- Carries a 10 mm cross shaft in a robot wrist. A mitre gear drives its inner end in an oil-wet room; a belt pulley sits on its dry outer end.
- Datum: the gears' apex, levels counted outward along the shaft.
- The cheek of the wrist has a 48 mm bore, a 75 mm pocket with its floor at 38 mm, and its outer face at 59 mm. Four M4 threads lie in the floor on a 58 mm circle.
- The gear with its shim ends at 35 mm. The pulley begins at 80 mm.
- A cover's gasket lies on the cheek's outer face. The edge of its opening passes about 30 mm behind and beside the shaft's axis, and so crosses the pocket.
- Bearings 10 × 26 × 8 and a seal 10 × 26 × 7 are stock items.
- Peak belt pull: 102 N, 87 mm out.
- Yearly need: 300.

The pulley stands far out, so I carry the housing out with it. A 36 mm neck runs to 79 mm, 1 mm short of the pulley. One bearing sits against a shoulder at 35 mm and the other ends at 70 mm, 27 mm apart between middles. The outer one then takes 102 N × 48 / 27 = 181 N from belt pull, which is light for its size.

Both bearings and the seal share one 26 mm bore, cut in 6061-T6 together with the 47.97 mm spigot so that gear and cheek line up. A groove at 70 mm takes a circlip that keeps the bearings in, and the seal closes the end. Flange sealant on the pocket's floor keeps oil from creeping out round the spigot.

The flange is 70 mm across, with a 74 mm rim at the top. That rim lies flush with the cheek and leaves a gap of only 0.5 mm, or 1 mm across the chamfer at its top edge, so the gasket has a nearly unbroken seat. The four M4 heads sit in counterbores 9 mm deep, which leaves their tops 5 mm under it.

CAD program (build123d, mm):

```python
"""Long cartridge."""

import math
from typing import NamedTuple
from build123d import *

CLEARANCE = {3: 3.4, 4: 4.5, 5: 5.5, 6: 6.6, 8: 9, 10: 11, 12: 13.5, 16: 17.5, 20: 22}  # ISO 273 medium
COUNTERBORE = {3: 6, 4: 8, 5: 10, 6: 11, 8: 15, 10: 18, 12: 20, 16: 32}
LEAD = 0.5  # lead-in chamfer of seats, spigots and shaft ends
EDGE = -LEAD  # marks a chamfered corner of a profile
SLIP = 0.03  # play of a spigot or sliding shaft


class Holes(NamedTuple):
    """Like holes in the face that looks along way and lies at level. Points are (y, z), (x, z) or (x, y)."""
    way: str
    level: float
    points: list
    d: float
    depth: float
    kind: str = "drill"  # drill, tap or ream
    through: bool = True
    head: tuple = None  # counterbore: diameter, depth
    pitch: float = None
    point: float = 140


class Reducer(NamedTuple):
    """Levels count from the face that the flange seats on, toward the output."""
    flange: float
    flange_level: float
    body: float
    back: float
    output: float
    face: float
    bore: float
    screw: int
    bolts: list
    output_screw: int
    output_bolts: list


def polar(radius, angle, centre=(0, 0)):
    return (centre[0] + radius * math.cos(math.radians(angle)), centre[1] + radius * math.sin(math.radians(angle)))


def circle_of(count, diameter, start=0):
    return [polar(diameter / 2, start + 360 * k / count) for k in range(count)]


def clear(way, level, points, screw, depth, sunk=0):
    return Holes(way, level, points, CLEARANCE[screw], depth, head=(COUNTERBORE[screw], sunk) if sunk else None)


ORIGIN = (0, 0)
A5_REDUCER = Reducer(107, -10, 86, -20, 60, 24, 22, 5, circle_of(8, 96, 22.5), 5, circle_of(10, 38, 18))
FORK_SIDE = 59
MITRE_BACK = 33
SHIM = 2  # between a mitre gear and its bearing; picked in steps of 0.05 to set the mounting distance
GEAR_BEARING = MITRE_BACK + SHIM
CARTRIDGE_SPIGOT, CARTRIDGE_SEAT, CARTRIDGE_CIRCLE = 48, 38, circle_of(4, 58, 45)
A5_SEAT = FORK_SIDE
GEAR_SEAL = (10, 26, 7)
LONG_CARTRIDGE_TOP = A5_SEAT - A5_REDUCER.back
CIRCLIP_DEPTH = 9
CIRCLIP_GROOVE = (27.2, 1.3)  # DIN 472, 26 x 1.2
BEARING_BORE = [(22, MITRE_BACK), (22, GEAR_BEARING), (26, GEAR_BEARING)]
CARTRIDGE_OUTSIDE = [(CARTRIDGE_SPIGOT - SLIP, MITRE_BACK, EDGE), (CARTRIDGE_SPIGOT - SLIP, CARTRIDGE_SEAT), (70, CARTRIDGE_SEAT, EDGE), (70, 57.5), (74, 57.5),
                     (74, FORK_SIDE, EDGE), (36, FORK_SIDE)]
CARTRIDGE_BOLTS = clear("+Z", FORK_SIDE, CARTRIDGE_CIRCLE, 4, FORK_SIDE - CARTRIDGE_SEAT, 9)


def spot(way, level, point=ORIGIN):
    """The point of the face that looks along way, in space."""
    place = list(point)
    place.insert("XYZ".index(way[1]), level)
    return Vector(*place)


def toward(way):
    return spot(way, 1 if way[0] == "+" else -1)


def face_plane(way, level, point=ORIGIN):
    if isinstance(way, Plane):
        return Plane(way.from_local_coords((*point, level)), way.x_dir, way.z_dir)
    return Plane(spot(way, level, point), (0, 1, 0) if way[1] == "X" else (1, 0, 0), toward(way))


def chamfered(points):
    """A closed row of corners with each chamfered one replaced by its two ends."""
    out = []
    for before, p, after in zip([points[-1], *points], points, [*points[1:], points[0]]):
        cut = len(p) > 2 and p[2] < 0
        out += [tuple(p[i] - (q[i] - p[i]) * p[2] / math.dist(p[:2], q[:2]) for i in (0, 1)) for q in (before, after)] if cut else [p]
    return out


def outline(points, plane=Plane.XY):
    """A sketch through corners (u, v), (u, v, radius) or (u, v, -chamfer)."""
    points = chamfered(points)
    if sum(a[0] * b[1] - b[0] * a[1] for a, b in zip(points, [*points[1:], points[0]])) < 0:
        points = points[::-1]
    with BuildSketch(plane) as sketch:
        Polygon(*[p[:2] for p in points], align=None)
        for corner in (p for p in points if len(p) > 2):
            fillet(sketch.vertices().sort_by_distance((*corner[:2], 0))[0], corner[2])
    return sketch.sketch


def turned(outside, inside=None, plane=Plane.XY, mode=Mode.ADD):
    """Revolves about the plane's normal. Both profiles are (diameter, level) or (diameter, level, radius), from the same end."""
    inside = inside or [(0, outside[0][1]), (0, outside[-1][1])]
    half = outline([(p[0] / 2, *p[1:]) for p in [*outside, *inside[::-1]]], Plane(plane.origin, plane.x_dir, -plane.y_dir))
    revolve(half, Axis(plane.origin, plane.z_dir), mode=mode)


def rod(d, start, end, mode=Mode.ADD):
    start, end = Vector(start), Vector(end)
    with Locations(Plane(start, z_dir=end - start)):
        Cylinder(d / 2, (end - start).length, align=(Align.CENTER, Align.CENTER, Align.MIN), mode=mode)


def drill_size(holes):
    """Diameter of the drill, and the depth that its full diameter reaches."""
    if holes.kind == "tap":
        return round(round((holes.d - holes.pitch) * 20) / 20, 2), holes.depth + (0 if holes.through else 2 * holes.pitch)
    if holes.kind == "ream":
        return round(holes.d, 1) - 0.25, holes.depth + (0 if holes.through else 1)
    return holes.d, holes.depth


def drill(*patterns):
    """Cuts hole patterns, with their counterbores and drill points."""
    for holes in patterns:
        core, deep = drill_size(holes)
        profile = [(holes.head[0], 0), (holes.head[0], -holes.head[1]), (holes.d, -holes.head[1])] if holes.head else [(holes.d, 0)]
        profile.append((holes.d, -holes.depth))
        if deep > holes.depth:
            profile += [(core, -holes.depth), (core, -deep)]
        with BuildPart(mode=Mode.PRIVATE) as tool:
            turned(profile, [(0, 0), (0, -deep - (0 if holes.through else core / 2 * math.tan(math.radians(90 - holes.point / 2))))])
        with Locations(*[face_plane(holes.way, holes.level, p) for p in holes.points]):
            add(tool.part, mode=Mode.SUBTRACT)


def circlip_groove(top):
    """Diameter and levels."""
    return CIRCLIP_GROOVE[0], top - CIRCLIP_DEPTH, top - CIRCLIP_DEPTH + CIRCLIP_GROOVE[1]


def recess(d, low, high):
    rod(d, (0, 0, low), (0, 0, high), Mode.SUBTRACT)


def cartridge_profiles(top):
    return [*CARTRIDGE_OUTSIDE, (CARTRIDGE_OUTSIDE[-1][0], top, EDGE)], [*BEARING_BORE, (GEAR_SEAL[1], top, EDGE)]


def cartridge(top, *holes):
    with BuildPart() as housing:
        turned(*cartridge_profiles(top))
        recess(*circlip_groove(top))
        drill(CARTRIDGE_BOLTS, *holes)
    return housing.part


result = cartridge(LONG_CARTRIDGE_TOP)
```
